A toy robot's right hand is a blunt, gun-like shape that a child swivels at the wrist. It grips nothing, but must stay where it is put and come off by hand. Take the wrist axis and the inner face of the arm's wrist ring as zero. The ring is 11.2 mm across and 6.7 mm thick, and its hole is 4.6 mm wide for 4.2 mm, then 5.4 mm. A stop lug on the ring stands 3 mm inboard of that face, with its edge 1.8 mm behind the axis, from 3 to 5.2 mm below it. The robot's side wall is 7.5 mm inboard, but starts just over 4 mm behind the wrist, so the hand has room to come off inboard. With the arm at its lowest, the front crank turns 10.3 mm behind and 15 mm below the wrist: 17.4 mm across, with a boss that sweeps a 10.3 mm radius only from 0.25 mm outboard of zero. The brand needs 100,000 a year for dry outdoor play.

The hand has to bring its own spring, so I choose acetal and mould a split peg on it. The prongs are 1 mm thick and swell slightly, and the ring presses each in by 0.1 mm. That friction holds the pose. Small barbs open behind the step in the hole, and their ramps let go at a pull.

A collar 0.6 mm thick bears on the ring. From the boss behind it a stem 3.6 mm wide drops to the barrel, 8 mm below the wrist, and the stem's rear edge is what meets the stop lug.

The barrel is 6.2 mm across and reaches 20 mm forward to a rounded tip. Its axis lies 2.2 mm inboard of the ring's face, which keeps the barrel 2.2 mm from the side wall. Only 2.2 mm of it extends behind the wrist, with a rounded heel, because the crank turns there. Solid acetal this thick would sink, so slots from the peg's side core the barrel and stem, and one from below cores the tip.

CAD program (FreeCAD, mm):

```python
"""Right hand, mirrored from the left one. From the wrist axis, X points to the rear and Y up.
z = 0 is the level of the barrel's axis, 2.2 mm inboard of the ring's face; the finished peg points outboard, to -Z."""

import math
import FreeCAD as App
import Part
from FreeCAD import Vector

PLAY = 0.2
DRAFT = 1
BARB = 0.3
BARB_LAND = 0.3
HEAD_ROUND = 0.4
NOSE_ANGLE = 22
RELEASE_RAMP, SHORT_HEAD = 0.4, 1.6  # barbs that no finger can reach let go by a ramp
HAND_SPLIT = 2.6
GRIP_D = 4.6
GRIP_LENGTH = 4.2
GRIP_SPRING = 0.1
ARM_WALL = 1.2
HAND_DROP = 8
HAND_BOSS_D, HAND_BOSS_WIDTH, HAND_COLLAR_D, HAND_COLLAR = 5.2, 3.2, 6.7, 0.6
STEM_WIDTH, STEM_THICKNESS, STEM_GROOVE = 3.6, 2.8, 1.4
BARREL_D, BARREL_BACK, BARREL_FRONT, HEEL_RADIUS = 6.2, 2.2, -6, 1.4
HAND_NECK_D, HAND_NECK_FRONT = 4.4, -11
TIP_D, TIP_POINT, TIP_SHOULDER, TIP_FRONT = 5.8, 1.2, -16.5, -20
HAND_CORE, HAND_CORE_DEPTH = 1.7, 1
TIP_CORE_AT, TIP_CORE_LENGTH = -14.6, 4.8
EDGE_ROUND = 0.4
CORE_ROUND = 0.5
X_AXIS, Z_AXIS = Vector(1, 0, 0), Vector(0, 0, 1)


def turned(profile):
    """A solid of revolution about Z, from (radius, z) points."""
    points = [Vector(r, 0, z) for r, z in profile]
    return Part.Face(Part.makePolygon(points + points[:1])).revolve(Vector(), Z_AXIS, 360)


def rectangle(length, width, radius, z):
    """A wire centred on the Z axis, with rounded corners if radius is not 0."""
    x, y = length / 2, width / 2
    if not radius:
        return Part.makePolygon([Vector(-x, -y, z), Vector(x, -y, z), Vector(x, y, z), Vector(-x, y, z), Vector(-x, -y, z)])
    a, b = x - radius, y - radius
    return Part.Wire([
        Part.makeLine(Vector(-a, -y, z), Vector(a, -y, z)),
        Part.makeCircle(radius, Vector(a, -b, z), Z_AXIS, 270, 360),
        Part.makeLine(Vector(x, -b, z), Vector(x, b, z)),
        Part.makeCircle(radius, Vector(a, b, z), Z_AXIS, 0, 90),
        Part.makeLine(Vector(a, y, z), Vector(-a, y, z)),
        Part.makeCircle(radius, Vector(-a, b, z), Z_AXIS, 90, 180),
        Part.makeLine(Vector(-x, b, z), Vector(-x, -b, z)),
        Part.makeCircle(radius, Vector(-a, -b, z), Z_AXIS, 180, 270),
    ])


def drafted_core(length, width, height, radius=0):
    """Stands on z = 0 and widens upward by the draft."""
    grow = height * math.tan(math.radians(DRAFT))
    bottom = rectangle(length, width, radius, 0)
    top = rectangle(length + 2 * grow, width + 2 * grow, radius + grow if radius else 0, height)
    return Part.makeLoft([bottom, top], True, True)


def split_peg(diameter, length, head, gap, barb=BARB, ramp=0, spring=0, root_gap=None):
    """Stands on z = 0: two prongs with barbs on +X and -X. Each barb is the peg's own circle moved out, so that its corners bend the prong no further than its middle.
    spring: how far each prong swells toward its barb, to rub in the hole."""
    r, tip, root_gap = diameter / 2, length + head, root_gap or gap
    crest = length + ramp + BARB_LAND
    back = [(r - barb - spring, length / 4), (r - barb + spring, length)] if spring else [(r - 2 * barb, length - ramp / 2)] if ramp else []
    nose = r - (tip - HEAD_ROUND - crest) * math.tan(math.radians(NOSE_ANGLE))
    outline = [*back, (r, length + ramp), (r, crest), (nose, tip - HEAD_ROUND), (nose - HEAD_ROUND, tip)]
    barbs = turned([(0, outline[0][1]), *outline, (0, tip)])
    prongs = Part.makeCylinder(r, length).multiFuse([barbs.translated(Vector(x, 0, 0)) for x in (-barb, barb)]).removeSplitter()

    bend = 0.1 + root_gap / 2
    y = -diameter
    left, right = Vector(-root_gap / 2, y, bend), Vector(root_gap / 2, y, bend)
    top_left, top_right = Vector(-gap / 2, y, tip), Vector(gap / 2, y, tip)
    slot = Part.Wire([
        Part.makeLine(left, top_left),
        Part.makeLine(top_left, top_right),
        Part.makeLine(top_right, right),
        Part.Arc(right, Vector(0, y, 0.1), left).toShape(),
    ])
    return prongs.cut(Part.Face(slot).extrude(Vector(0, 2 * diameter, 0)))


def friction_peg(gap):
    return split_peg(GRIP_D, GRIP_LENGTH, SHORT_HEAD, gap, BARB, RELEASE_RAMP, GRIP_SPRING)


def make_barrel():
    """The bullet-tipped barrel, turned about the X axis."""
    barrel_r, neck_r, tip_r, point_r = BARREL_D / 2, HAND_NECK_D / 2, TIP_D / 2, TIP_POINT / 2
    # the tip's arc runs on smoothly from the shoulder
    tip_length, tip_drop = TIP_SHOULDER - TIP_FRONT, tip_r - point_r
    arc_r = (tip_length ** 2 + tip_drop ** 2) / (2 * tip_drop)
    arc_angle = math.degrees(math.asin(tip_length / arc_r))

    def line(x1, y1, x2, y2):
        return Part.makeLine(Vector(x1, y1, 0), Vector(x2, y2, 0))

    def arc(x, y, radius, start, end):
        return Part.makeCircle(radius, Vector(x, y, 0), Z_AXIS, start, end)

    profile = Part.Wire([
        line(TIP_FRONT, point_r, TIP_FRONT, 0),
        line(TIP_FRONT, 0, BARREL_BACK, 0),
        line(BARREL_BACK, 0, BARREL_BACK, barrel_r - HEEL_RADIUS),
        arc(BARREL_BACK - HEEL_RADIUS, barrel_r - HEEL_RADIUS, HEEL_RADIUS, 0, 90),
        line(BARREL_BACK - HEEL_RADIUS, barrel_r, BARREL_FRONT + EDGE_ROUND, barrel_r),
        arc(BARREL_FRONT + EDGE_ROUND, barrel_r - EDGE_ROUND, EDGE_ROUND, 90, 180),
        line(BARREL_FRONT, barrel_r - EDGE_ROUND, BARREL_FRONT, neck_r),
        line(BARREL_FRONT, neck_r, HAND_NECK_FRONT, neck_r),
        line(HAND_NECK_FRONT, neck_r, HAND_NECK_FRONT, tip_r - EDGE_ROUND),
        arc(HAND_NECK_FRONT - EDGE_ROUND, tip_r - EDGE_ROUND, EDGE_ROUND, 0, 90),
        line(HAND_NECK_FRONT - EDGE_ROUND, tip_r, TIP_SHOULDER, tip_r),
        arc(TIP_SHOULDER, tip_r - arc_r, arc_r, 90, 90 + arc_angle),
    ])
    return Part.Face(profile).revolve(Vector(), X_AXIS, 360)


def make_left_hand():
    """Peg, boss, stem and the bullet-tipped barrel, which is slotted from the peg's side as far as its tip."""
    top = HAND_BOSS_WIDTH / 2
    barrel = make_barrel().translated(Vector(0, -HAND_DROP, 0))

    stem_bottom = top - STEM_THICKNESS
    stem = Part.makeBox(STEM_WIDTH, HAND_DROP, STEM_THICKNESS, Vector(-STEM_WIDTH / 2, -HAND_DROP, stem_bottom))
    stem = stem.makeFillet(0.8, [e for e in stem.Edges if e.BoundBox.YLength > HAND_DROP / 2 and e.CenterOfMass.z < stem_bottom + 0.1])

    boss = Part.makeCylinder(HAND_BOSS_D / 2, HAND_BOSS_WIDTH, Vector(0, 0, -top))
    boss = boss.makeFillet(0.3, [e for e in boss.Edges if e.BoundBox.ZMax < 0])

    collar = Part.makeCylinder(HAND_COLLAR_D / 2, HAND_COLLAR, Vector(0, 0, top))
    peg = friction_peg(HAND_SPLIT).translated(Vector(0, 0, top + HAND_COLLAR))
    hand = barrel.multiFuse([stem, boss, collar, peg]).removeSplitter()

    core = drafted_core(BARREL_BACK - HAND_NECK_FRONT - 2 * ARM_WALL, HAND_CORE, BARREL_D, CORE_ROUND)
    hand = hand.cut(core.translated(Vector((BARREL_BACK + HAND_NECK_FRONT) / 2, -HAND_DROP, -HAND_CORE_DEPTH)))

    # the tip is cored from below
    tip_core = drafted_core(TIP_CORE_LENGTH, HAND_CORE, BARREL_D, CORE_ROUND)
    below = App.Placement(Vector(TIP_CORE_AT, HAND_CORE_DEPTH - HAND_DROP, 0), App.Rotation(X_AXIS, 90))
    hand = hand.cut(tip_core.transformed(below.toMatrix()))

    # the stem is a channel
    groove_length = HAND_DROP - HAND_COLLAR_D / 2 - PLAY
    groove = drafted_core(STEM_GROOVE, groove_length, BARREL_D)
    hand = hand.cut(groove.translated(Vector(0, -HAND_COLLAR_D / 2 - PLAY - groove_length / 2, 0)))

    # the boss is cored between the prongs
    core_r = HAND_CORE / 2
    boss_core = Part.makeCone(core_r, core_r + BARREL_D * math.tan(math.radians(DRAFT)), BARREL_D, Vector(0, 0, ARM_WALL - top))
    return hand.cut(boss_core)


result = make_left_hand().mirror(Vector(), Z_AXIS)
Part.show(result)
```
